- Task: carry a small wire pulley in front of a machine's wall, at whatever distance the job needs.
- The pulley's holder has a 30 mm bore, is 36 mm long and is clamped by a set screw. Its middle sits 185 mm from the wall on one side of the machine and 430 mm on the other. One kind of bar should serve both.
- The wall is cast iron, 60 mm thick. In front of it are 600 mm of free room.
- The wire pulls with 30 N sideways, and with 30 N along the bar, 57 mm off its axis.
- The pulley should give way by less than 0.2 mm.
- Abrasive slurry in oil splashes the bar.
- 60 a year.

The far holder ends 448 mm from the wall, so a bar 470 mm long serves both places. At 30 mm across it bends by 0.1 mm under the side pull at 430 mm. The pull along the bar adds about 0.02 mm, which stays well inside 0.2 mm.

I take bright 304 bar, which stands the slurry without a coating, and grind it to 29.96 mm so that the holder slides. One end is turned down to an M16 stud, 30 mm long, which screws into the wall. That needs no flange, and the bar's shoulder squares it to the wall. A relief behind the shoulder, 13 mm across, lets it seat. Even if that section carried all the bending alone, it would see less than 70 MPa.

A 6.6 mm cross hole, 40 mm in front of the wall, takes a rod for tightening. It lies outside both of the holder's places.

The model, in FreeCAD:

```python
"""Guide bar."""

import FreeCAD as App
import Part
from FreeCAD import Vector

X = Vector(1, 0, 0)
Y = Vector(0, 1, 0)
Z = Vector(0, 0, 1)
SLIP = 0.04
POST_D = 30
BAR_L = 470
BAR_THREAD = 16
BAR_STUD = 30
TOMMY_HOLE = 6.6


def revolved(profile):
    """Revolves corners given as (diameter, z) about the z axis."""
    points = [Vector(d / 2, 0, z) for d, z in profile]
    face = Part.Face(Part.makePolygon(points + points[:1]))
    return face.revolve(Vector(0, 0, 0), Z, 360)


d = POST_D - SLIP
lead = 1.5
edge = 0.5
groove_d = 13
groove_end = 5

bar = revolved([
    (0, -BAR_L),
    (d - 2 * lead, -BAR_L),
    (d, -BAR_L + lead),
    (d, -edge),
    (d - 2 * edge, 0),
    (groove_d, 0),
    (groove_d, groove_end),
    (BAR_THREAD, groove_end),
    (BAR_THREAD, BAR_STUD - lead),
    (BAR_THREAD - 2 * lead, BAR_STUD),
    (0, BAR_STUD),
])
bar = bar.cut(Part.makeCylinder(TOMMY_HOLE / 2, POST_D, Vector(0, -POST_D / 2, -40), Y))

result = bar
Part.show(result)
```
